A piston of bore 25 drives a gripper plate up and down through 550 mm, and this rod joins the two. It runs in a 10 mm bronze bush and a rubber lip seal. Piston and plate each have a seat 10.1 mm wide and 4 deep, each with an M6 screw through it; the seats' floors lie 650 mm apart. Beside this rod a guide rod, a tube of 15 mm with a 2 mm wall, is fixed to the same plate and runs in two bushes of its own. The rod is fitted from below, through seal and bush, before the piston goes on. It pushes with up to 295 N at 0.6 MPa, at 1.5 m/s, in dusty air. Yearly number: 400.

Seal and bush want a hard, smooth surface over the whole stroke, and ground, chromed shafting is sold that way. I saw it to 650 mm, face it and tap M6, 14 deep, in both ends.

Buckling is the risk in a rod this slender. At 10 mm it has 491 mm⁴, so taken as pinned over its full length it buckles at 9.87 x 205,000 x 491 / 650² = 2.35 kN, eight times the push. This counts on the guide rod, which keeps the lower end from swaying: with that end free, the rod would buckle at about a third of this at full stroke.

The upper end enters the seal first. It tapers at 15 degrees over 2 mm, down to 8.9 mm, so the lip slides on and isn't cut. The lower end has only a 0.5 mm chamfer. Two flats, 9 across, hold a spanner while the screws are tightened. They lie 5 to 13 mm from the lower end, just above the plate's seat, and never reach the seal in use.

The model, in CadQuery:

```python
"""Piston rod."""

import math
import cadquery as cq

COARSE = {3: 0.5, 4: 0.7, 5: 0.8, 6: 1, 8: 1.25, 10: 1.5, 12: 1.75}  # ISO 261
DRILL_POINT = 140

BARREL_Z = 448
BARREL_L = 586
HEAD_SPIGOT = 33
HEAD_GAP = 1
BUMPER_T = 2
HEAD_Z = BARREL_Z + BARREL_L + HEAD_GAP
PISTON_H, ROD_D, ROD_SEAT, ROD_FLATS = 32, 10, 4, 9
SEAL_LEAD, SEAL_RISE = 2, 0.55  # 15 degrees, wherever a lip or ring is pushed on
PISTON_Z = HEAD_Z - HEAD_SPIGOT - BUMPER_T - PISTON_H
BLOCK_Z = 328
PLATE_T = 16
PLATE_GAP = 2
PLATE_ROD_SEAT = 4
PLATE_Z = BLOCK_Z - PLATE_GAP - PLATE_T
ROD_Z = PLATE_Z + PLATE_T - PLATE_ROD_SEAT
ROD_L = PISTON_Z + ROD_SEAT - ROD_Z


def hole_profile(d, depth):
    """Radius and depth of each step of a hole."""
    pitch = COARSE[d]
    r = (d - pitch) / 2
    drilled = depth + math.ceil(2.5 * pitch)
    point = r / math.tan(math.radians(DRILL_POINT / 2))
    return [(0, 0), (d / 2, 0), (d / 2, depth), (r, depth), (r, drilled), (0, drilled + point)]


def turned(profile):
    """Revolves points (radius, z) about z."""
    return cq.Workplane("XZ").polyline(profile).close().revolve(360, (0, 0), (0, 1))


ROD_PROFILE = [(0, 0), (ROD_D / 2 - 0.5, 0), (ROD_D / 2, 0.5), (ROD_D / 2, ROD_L - SEAL_LEAD), (ROD_D / 2 - SEAL_RISE, ROD_L), (0, ROD_L)]
ROD_FLATS_Z = (PLATE_ROD_SEAT + 1, PLATE_ROD_SEAT + 9)

flats = (
    cq.Workplane("XY")
    .workplane(offset=ROD_FLATS_Z[0])
    .rarray(1, ROD_FLATS + ROD_D, 1, 2)
    .rect(2 * ROD_D, ROD_D)
    .extrude(ROD_FLATS_Z[1] - ROD_FLATS_Z[0])
)
tapped = turned(hole_profile(6, 14))

rod = (
    turned(ROD_PROFILE)
    .cut(flats)
    .cut(tapped)
    .cut(tapped.mirror("XY").translate((0, 0, ROD_L)))
)

result = rod
```
